- Right half of a toy dinosaur's head, 100,000 a year. It houses a lit eye and carries the jaw.
- Positions are (X from snout, Z from floor); depths run right from the middle plane.
- Left half: spigots 4.7 wide, 1 long, at (34,110), (74.5,107.3). A 2.3 screw with a 4.4 head goes into each from the right.
- Neck: body bosses of 4.7 reach in to depth 2 at (79.5,94.5), (90,77). The head must slide off along their line once two screws are out.
- Jaw: a 4 mm peg, cemented, at (65,93), between depths 23.4 and 16.
- Eye: 17.5 x 15.6 lens about (56.5,117), cemented, back at depth 15.5, lit from inside.
- Lamp board: right face 1.1 left of the middle; 2.2 pegs come through it at (48.5,107), (62,112.5).
- Crest strip: 1 deep at (40.5,125), (68.3,117.8). Its four nubs rise through the roof, 2.2 deep, the second 3.2.
- Cap on top: 4.7 boss at X 21, 3 mm peg at X 58.
- Upper teeth: a 7.8 tube rises on the middle plane at X 21 to the cap's boss.
- Leads: four of 0.9 come through the rear wall to the lamp board at (71,89.4), depths 2.7 to 5.7.
- Pull on the jaw: 67 N over two pegs.

Sliding off along the neck decides the rear of this piece. A tongue 3 thick carries a groove 1 deep and 4.85 wide through both screw points, open at its lower end. The screws stop the head from sliding; with them out, the bosses guide it off.

It is moulded in ABS with a 1.6 wall, parted on the middle plane. Every socket and post then draws sideways in a plain two-plate mould.

- Screw tubes of 7.4 receive the left half's spigots.
- Two posts run 1.05 past the middle and trap the lamp board with 0.05 of play. Two more stop at 1.05 and hold the crest.
- The eye's socket has 1.4 walls and a 7 mm window for the lamp.
- The jaw's boss is bored right through, 8.4 long. The peg ends 1 short of the inner end and leaves room for cement; there is no floor, so any surplus runs into the head.

CAD program (CadQuery, mm):

```python
"""Head right."""

import math
import cadquery as cq


def tan(degrees):
    return math.tan(math.radians(degrees))


def box(x0, y0, x1, y1, radius=0.0):
    return [(x0, y0, radius), (x1, y0, radius), (x1, y1, radius), (x0, y1, radius)]


WALL = 1.6
RELIEF = 0.5  # depth of engraved lines and panels
HEAD = [
    (0.5, 111, 11.5, 136, 16, 0.18, 6, 4), (13, 107.2, 21, 139.3, 16.5, 0.18, 6, 4), (26.5, 103.4, 31, 137.2, 16.5, 0.22, 4.5, 4),
    (37, 95, 41, 132.2, 17, 0.33, 3, 3.5), (45, 90.5, 49, 130.3, 20, 0.38, 3, 3.5), (56, 87, 57, 130, 22, 0.4, 3.5, 4),
    (68, 84, 66, 128.5, 22.2, 0.38, 3.5, 3.5), (77, 84, 74, 124, 21.3, 0.38, 3.5, 3), (84.5, 85, 82.5, 116, 19.5, 0.4, 3.5, 2.5)]
HEAD_ENDS = ((6, 2, 2.5), (12, 4, 2.2))
NECK_CUT = [(69, 70, 0), (73, 102.5, 2), (100, 102, 0), (100, 70, 0)]  # what the head gives up to the trunk
NOSTRIL = [(16, 118), (18, 123.5), (24, 126), (29.5, 124), (30, 119.5), (25, 117), (20, 114)]
UPPER_LIP, UPPER_LIP_Y = [(0.5, 112.6, 0.8), (2.6, 119.4, 1), (9, 120, 0), (9, 112, 0)], 12.5
CHEEK_LINE = [(41.3, 122), (38.7, 115), (38, 102)]
EYE = [(47.5, 117), (50.5, 122.5), (57, 125.3), (62.5, 122), (65, 115), (62, 110.8), (56, 109.8), (50, 112)]
EYE_CENTRE = (56.5, 117)
CREST_NUBS = [[(35, 130, 0), (35.5, 139.8, 0.8), (41, 137.5, 1), (42, 128, 0)], [(44, 123, 0), (44.2, 136.3, 0.8), (53.6, 136.1, 0.8), (53.8, 123, 0)],
              [(64, 123, 0), (64.8, 134, 0.8), (71.5, 130.5, 1), (72.5, 118, 0)], [(74.7, 118, 0), (75.2, 128.5, 0.8), (81, 123, 2), (81.5, 112, 0)]]
JAW_PIVOT = (65, 93)
CLEAR_D, BOSS_D, WELL_D, TUBE_D = 2.6, 4.7, 5, 7.4
SPIGOT, SCREW_FLOOR = 1, 1.6
PLAY = 0.15  # round what is laid between two halves
LEAD = 0.3  # chamfer that leads a peg into its seat
LEAN = 3
HEAD_SCREWS = [(34, 110), (74.5, 107.3)]
NECK_SCREWS = [(79.5, 94.5), (90, 77)]
NECK_TONGUE = [(72, 103.5, 0), (81.6, 103, 0), (97.3, 74.7, 4.5), (88, 69.4, 4.5), (74.3, 93.2, 1), (71, 93.2, 0)]
TONGUE_T, NECK_RIB = 3, box(72.9, 103.2, 76.1, 106.4)
NECK_GROOVE_Y = TONGUE_T - SPIGOT  # the floor of the grooves in which the trunk's bosses hold the tongue
NECK_WIRE_WAY, NECK_WIRE_Y = box(68, 87, 73.5, 92, 1), 7
EYE_FLOOR_Y = 15.5
SOCKET_WALL = 1.4
EYE_GATE_NOTCH = box(55.2, 107.5, 58.6, 110.6)
CAP_SCREW_X = 21
CAP_SEAT_Z = 138.7
CAP_PEG_X = 58
CAP_PEG_D = 3
CREST_TS, CREST_WEB_T = (2.2, 3.2, 2.2, 2.2), 1  # half widths; the second nub is hollow, and houses the infrared receiver
CREST_PINS, CREST_GUSSET = [(40.5, 125), (68.3, 117.8)], (65, 117)
RECEIVER_W = 3
HEAD_BOARD_T = 0.8
HEAD_PEGS = [(48.5, 107), (62, 112.5)]
HEAD_PEG_D = 2.2
HEAD_BOARD_Y = (HEAD_BOARD_T + RECEIVER_W) / 2
EYE_WINDOW = (EYE_CENTRE[0], 116)
EYE_WINDOW_D = 7
JAW_PEG_TIP_D = 4
JAW_BOSS_Y = 23.4
SIDE = cq.Plane.named("XZ")  # side outlines (x, z) lie here, and rise toward the left flank
XY = cq.Plane.named("XY")


def running(steps):
    """The running totals of these steps, from 0."""
    totals = [0]
    for step in steps:
        totals.append(totals[-1] + step)
    return totals


def span_at(totals, s):
    """The index of the last running total that s has reached."""
    return sum(total <= s for total in totals) - 1


def closed(faces):
    """The solid that these faces enclose."""
    return cq.Solid.makeSolid(cq.Shell.makeShell(faces))


def arch(a, b, rise, crest, fullness, slope, spans):
    """A rib from a to b that stands out by rise at the share crest of its length. Fullness: 2 an ellipse, 6 nearly square."""
    top, fine = a + (b - a) * crest, []
    for foot, n, turns in ((a, fullness[0], range(60)), (b, fullness[1], range(60, -1, -1))):
        lean = min(slope * rise.Length / (foot - top).Length, 0.6)
        for k in turns:
            out, up = (abs(f(k * math.pi / 120)) ** (2 / n) * (k != zero) for f, zero in ((math.cos, 60), (math.sin, 0)))
            fine.append((top + (foot - top) * (out * (1 - lean * up)) + rise * up, (top - foot) * lean + rise))
    run = running((q[0] - p[0]).Length for p, q in zip(fine, fine[1:]))
    spots = [(span_at(run, run[-1] * k / spans), run[-1] * k / spans) for k in range(1, spans)]
    points = [a, *(fine[i][0] + (fine[i + 1][0] - fine[i][0]) * ((s - run[i]) / (run[i + 1] - run[i])) for i, s in spots), b]
    ways = [fine[0][1].normalized() * (run[-1] / spans), fine[-1][1].normalized() * (-run[-1] / spans)]
    return cq.Edge.makeSpline(points, tangents=ways, parameters=list(range(spans + 1)), scale=False)


def set_back(rise, fullness):
    """How far a rounded, drafted end has fallen back at that share of its height."""
    return 0.15 * rise + 0.85 * (1 - (1 - rise**fullness) ** (1 / fullness))


def risen(back, fullness):
    low, high = 0.0, 1.0
    for _ in range(30):
        middle = (low + high) / 2
        low, high = (middle, high) if set_back(middle, fullness) < back else (low, middle)
    return high


def hull(ribs, start, end, inset=0.0, draft=2.0, spans=14, count=24):
    """Half a sculpted body, standing on the plane SIDE, lofted through ribs (x0, y0, x1, y1, height, crest, fullness 0, fullness 1).
    start, end: (depth, corner radius, fullness) rounds that end off. inset gives the skin that far inside."""
    steps = [(math.dist(a[:2], b[:2]) + math.dist(a[2:4], b[2:4])) / 2 for a, b in zip(ribs, ribs[1:])]
    knots = running(steps)
    rates = [[(v - u) / h for u, v in zip(a, b)] for a, b, h in zip(ribs, ribs[1:], steps)]
    slopes = [rates[0], *([2 * p * q / (p + q) if p * q > 0 else 0 for p, q in zip(a, b)] for a, b in zip(rates, rates[1:])), rates[-1]]
    reach = 0.4 * min(steps)

    def between(s):
        k = min(max(span_at(knots, s), 0), len(steps) - 1)
        t, h = (s - knots[k]) / steps[k], steps[k]
        if not 0 <= t <= 1:
            return [a + (b - a) * t for a, b in zip(ribs[k], ribs[k + 1])]
        return [(1 + 2 * t) * (1 - t) ** 2 * a + t * (1 - t) ** 2 * h * p + t * t * (3 - 2 * t) * b + t * t * (t - 1) * h * q
                for a, b, p, q in zip(ribs[k], ribs[k + 1], slopes[k], slopes[k + 1])]

    def station(share, inset):
        """The rib at that share of the length. Rounded ends take the same share of every skin, so that the skins nest."""
        s = share * knots[-1]
        backs = [(how, min(way / how[0], 1), side) for how, way, side in ((start, s, 1), (end, knots[-1] - s, -1))]
        s += sum(side * inset * (1 - back) for _, back, side in backs)
        near = [between(s + k * reach) for k in (-2, -1, 0, 1, 2)]
        r = [(a + 2 * b + c) / 4 for a, b, c in zip(*near[1:4])]
        feet = [cq.Vector(r[0], r[1]), cq.Vector(r[2], r[3])]
        across = (feet[1] - feet[0]).normalized()
        moves = [cq.Vector(near[4][i] - near[0][i], near[4][i + 1] - near[0][i + 1]) for i in (0, 2)]
        slants = [min(m.Length / m.cross(across).Length, 2.2) for m in moves]
        height, corner = r[4] - inset * math.hypot(1, (near[4][4] - near[0][4]) / (4 * reach)), 0
        for (depth, radius, n), back, _ in backs:
            height *= risen(back, n)
            corner += max(radius - inset, 0.5) * (1 - math.sqrt(1 - (1 - back) ** 2))
        feet = [f + across * (side * (inset * slant + corner)) for f, side, slant in zip(feet, (1, -1), slants)]
        return feet[0], feet[1], height, r[5], r[6:8], max(slants)

    low, high = (how[0] * set_back(0.08, how[2]) / knots[-1] for how in (start, end))
    shares = [low + (1 - high - low) * (1 - math.cos(math.pi * k / 160)) / 2 for k in range(161)]
    fine = [station(share, 0) for share in shares]
    run = running(math.hypot(((q[0] - p[0]).Length + (q[1] - p[1]).Length) / 2, q[2] - p[2]) for p, q in zip(fine, fine[1:]))
    arches = []
    for k in range(count):
        s = run[-1] * k / (count - 1)
        i = min(span_at(run, s), 159)
        a, b, height, crest, fullness, slant = station(shares[i] + (shares[i + 1] - shares[i]) * (s - run[i]) / (run[i + 1] - run[i]), inset)
        arches.append(arch(SIDE.toWorldCoords(a), SIDE.toWorldCoords(b), SIDE.zDir * height, crest, fullness, tan(draft) * slant, spans))
    loft = cq.Solid.makeLoft([cq.Wire.assembleEdges([a]) for a in arches])
    skin = cq.Workplane(obj=loft).faces("%BSPLINE").val()
    rims = sorted(skin.Edges(), key=lambda e: abs(e.positionAt(0.5).y))
    chords = [cq.Edge.makeLine(e.startPoint(), e.endPoint()) for e in rims[2:]]
    loops = [[*rims[:2], *chords], *([e, c] for e, c in zip(rims[2:], chords))]
    return closed([skin, *(cq.Face.makeFromWires(cq.Wire.assembleEdges(loop)) for loop in loops)])


def outline(corners, inset=0.0, z=0.0):
    """A closed outline on SIDE through corners (x, y, radius), moved inward by inset. Corners without a radius steer one smooth curve."""
    points = [cq.Vector(c[0], c[1], z) for c in corners]
    sense = math.copysign(1, sum(p.cross(q).z for p, q in zip(points, points[1:] + points[:1])))
    ways = [(q - p).normalized() for p, q in zip(points, points[1:] + points[:1])]
    inward = [cq.Vector(-w.y, w.x) * sense for w in ways]
    points = [p + (inward[k - 1] + inward[k]) * (inset / (1 + inward[k - 1].dot(inward[k]))) for k, p in enumerate(points)]
    if len(corners[0]) == 2:
        edges = [cq.Edge.makeSpline(points, periodic=True, parameters=list(range(len(points) + 1)))]
        return cq.Wire.assembleEdges(edges).moved(cq.Location(SIDE))
    bends = []
    for k, (p, corner) in enumerate(zip(points, corners)):
        turn = math.atan2(ways[k - 1].cross(ways[k]).z, ways[k - 1].dot(ways[k]))
        radius = max(corner[2] - inset * math.copysign(1, turn * sense), 0.2)
        leg = radius * math.tan(abs(turn) / 2)
        middle = p + (ways[k] - ways[k - 1]).normalized() * (radius / math.cos(turn / 2) - radius)
        bends.append((p - ways[k - 1] * leg, middle, p + ways[k] * leg) if corner[2] else (p, None, p))
    edges = []
    for bend, following in zip(bends, bends[1:] + bends[:1]):
        edges += [cq.Edge.makeThreePointArc(*bend)] if bend[1] is not None else []
        edges.append(cq.Edge.makeLine(bend[2], following[0]))
    return cq.Wire.assembleEdges(edges).moved(cq.Location(SIDE))


def pad(corners, base, top, edge=(0, 0), inset=0.0, draft=1.5):
    """An outline raised from base to top with draft. edge: (height, width) of the rounding at its top."""
    way = math.copysign(1, top - base)
    high, wide = edge

    def level(h, more=0.0):
        return outline(corners, inset + h * tan(draft) + more, base + way * h)

    straight = abs(top - base) - high
    foot = level(0)
    body = cq.Solid.makeLoft([foot, level(straight)], True)
    if not high:
        return body
    turns = [math.radians(t) for t in (0, 21, 42, 63, 84)]
    crown = [level(straight + high * math.sin(t) / math.sin(turns[-1]), wide * (1 - math.cos(t))) for t in turns]
    flanks = [face for part in (body, cq.Solid.makeLoft(crown)) for face in cq.Workplane(obj=part).faces("not |Y").vals()]
    return closed([*flanks, cq.Face.makeFromWires(foot), cq.Face.makeFromWires(crown[-1])])


def prism(corners, base, top):
    """An outline carried straight from base to top."""
    return cq.Solid.extrudeLinear(outline(corners, z=base), [], SIDE.zDir * (top - base))


def post(place, d, base, top, draft=0.5, at=SIDE):
    """A round boss, peg or hole: d across at base, and drawn in by its draft toward top."""
    origin, way = at.toWorldCoords((*place, base)), at.zDir * math.copysign(1, top - base)
    length = abs(top - base)
    if draft:
        return cq.Solid.makeCone(d / 2, d / 2 - length * tan(draft), length, origin, way)
    return cq.Solid.makeCylinder(d / 2, length, origin, way)


def seat(place, d, mouth, floor, draft=0.5, lead=LEAD):
    """A hole whose mouth is chamfered."""
    throat = mouth + math.copysign(lead, floor - mouth)
    profile = [(0, mouth), (d / 2 + lead, mouth), (d / 2, throat), (d / 2 - abs(floor - throat) * tan(draft), floor), (0, floor)]
    plane = cq.Plane(SIDE.toWorldCoords(place), SIDE.xDir, SIDE.yDir * -1)
    return cq.Workplane(plane).polyline(profile).close().revolve(360, (0, 0), (0, 1)).val()


def strip(points, width=0.8):
    """The outline of a groove or rib that runs through these points."""
    points = [cq.Vector(p) for p in points]
    normals = [cq.Vector(a.y - b.y, b.x - a.x).normalized() for a, b in zip(points, points[1:])]
    mitres = [(a + b) * (width / 2 / (1 + a.dot(b))) for a, b in zip([normals[0], *normals], [*normals, normals[-1]])]
    return [(*(p + m * side).toTuple()[:2], 0) for side in (1, -1) for p, m in list(zip(points, mitres))[::side]]


def stroke(a, b, width):
    """The outline of a straight groove or rib with rounded ends."""
    a, b = cq.Vector(a), cq.Vector(b)
    way = (b - a).normalized()
    across = cq.Vector(-way.y, way.x) * (width / 2)
    return [(p.x, p.y, width * 0.4) for p in (a + across, a - across, b - across, b + across)]


def skull(inset):
    return hull(HEAD, *HEAD_ENDS, inset=inset, count=28, spans=16)


def engraved(figures, floor):
    """What a set of figures takes out of a skin, down to the skin floor beneath it."""
    return [solid for figure in figures for solid in figure.cut(floor).Solids()]


def screw_hole(place):
    well = post(place, WELL_D, SPIGOT + SCREW_FLOOR, 31, -0.5)
    return seat(place, BOSS_D + PLAY, 0, SPIGOT).fuse(post(place, CLEAR_D, 0, 3, 0)).clean().fuse(well).clean()


def neck_cut(inset=0.0):
    return pad(NECK_CUT, -1, 30, inset=inset, draft=-1)


def eye_socket():
    return pad(EYE, EYE_FLOOR_Y, 30, inset=-0.1, draft=-0.5)


def eye_gate_notch():
    """Through the foot of the socket's wall, for the vestige of the eye's gate."""
    return pad(EYE_GATE_NOTCH, EYE_FLOOR_Y - SOCKET_WALL - 0.5, EYE_FLOOR_Y + 1.3, draft=LEAN)


def cap_seat():
    """The cap's collar sits in a shallow vee, whose flanks draw from the head's moulds."""
    return pad(box(CAP_SCREW_X - 5, CAP_SEAT_Z, CAP_SCREW_X + 5, 141), 0, 5, draft=LEAN)


def jaw_peg_hole():
    return post(JAW_PIVOT, JAW_PEG_TIP_D, JAW_BOSS_Y, 15, 0.6)


def head_notches():
    """Ways through the head's seam: for crest, cap, teeth and wires."""
    collar = post((CAP_SCREW_X, 0), TUBE_D + 0.5, 133, 142, 0, XY).intersect(cap_seat())
    return [*(pad(nub, 0, half + PLAY, inset=-PLAY - 0.1, draft=LEAN) for nub, half in zip(CREST_NUBS, CREST_TS)),
            post((CAP_SCREW_X, 0), TUBE_D + 0.9, 101, 110, 0, XY),
            post((CAP_SCREW_X, 0), BOSS_D + 0.5, 133, 140, 0, XY).fuse(collar).clean(),
            post((CAP_PEG_X, 0), CAP_PEG_D + 0.05, 126, 132, 0, XY),
            pad(NECK_WIRE_WAY, 0, NECK_WIRE_Y, inset=-0.15, draft=LEAN)]


def neck_groove():
    """It is open to the tongue's end: with the two neck screws out, head and jaw slide off along it, and the trunk can be opened."""
    upper, lower = (cq.Vector(p) for p in NECK_SCREWS)
    way, width = (lower - upper).normalized(), BOSS_D + PLAY
    return pad(stroke(upper - way * (width / 2), lower + way * 10, width), NECK_GROOVE_Y, TONGUE_T + 0.2, draft=-1)


def head_room():
    """The hollow of the head, less the bosses, ribs and walls that stand in it."""
    room = skull(WALL).cut(neck_cut(-WALL)).clean()
    room = room.cut(pad(EYE, EYE_FLOOR_Y - SOCKET_WALL, 30, inset=-SOCKET_WALL, draft=-0.5)).clean()
    room = room.cut(
        *(post(p, TUBE_D, 0, 30, -0.5) for p in HEAD_SCREWS),
        pad(NECK_RIB, 0, 25, draft=-0.5),
        post(JAW_PIVOT, 7, 15, 30, -0.5),
    ).clean()
    room = room.cut(
        *(post(p, 3.6, CREST_WEB_T + 0.05, 30, -0.5) for p in CREST_PINS),
        *(post(p, 4.2, 0, 30, -0.5) for p in HEAD_PEGS),
    ).clean()
    return room.cut(pad(stroke(CREST_GUSSET, CREST_PINS[1], 2.6), EYE_FLOOR_Y - SOCKET_WALL + 0.3, 30, draft=-0.5)).clean()


def head_half():
    board_face = HEAD_BOARD_T + 0.05 - HEAD_BOARD_Y  # where the right half's posts end
    half = skull(0).cut(*engraved([prism(NOSTRIL, 10, 20), prism(strip(CHEEK_LINE), 10, 20)], skull(RELIEF))).clean()
    half = half.cut(neck_cut()).clean()
    half = half.fuse(
        post(JAW_PIVOT, 9, 18, JAW_BOSS_Y, 1),
        pad(NECK_TONGUE, 0, TONGUE_T),
        pad(UPPER_LIP, 0, UPPER_LIP_Y, (3, 1), draft=4),
    ).clean()
    half = half.cut(*head_room().Solids()).clean()
    half = half.fuse(*(post(p, 4.2, 0, board_face) for p in HEAD_PEGS)).clean()
    half = half.cut(*(seat(p, HEAD_PEG_D + 0.1, board_face, 6) for p in HEAD_PEGS)).clean()
    eye = eye_socket().fuse(post(EYE_WINDOW, EYE_WINDOW_D, 12, 17, 0)).clean().fuse(eye_gate_notch()).clean()
    half = half.cut(eye, jaw_peg_hole(), *(post(p, CLEAR_D, -1, 3, 0) for p in NECK_SCREWS)).clean()
    return half.cut(neck_groove(), *head_notches(), *(screw_hole(p) for p in HEAD_SCREWS)).clean()


shape = head_half()

result = cq.Workplane(obj=shape.mirror("XZ"))
```
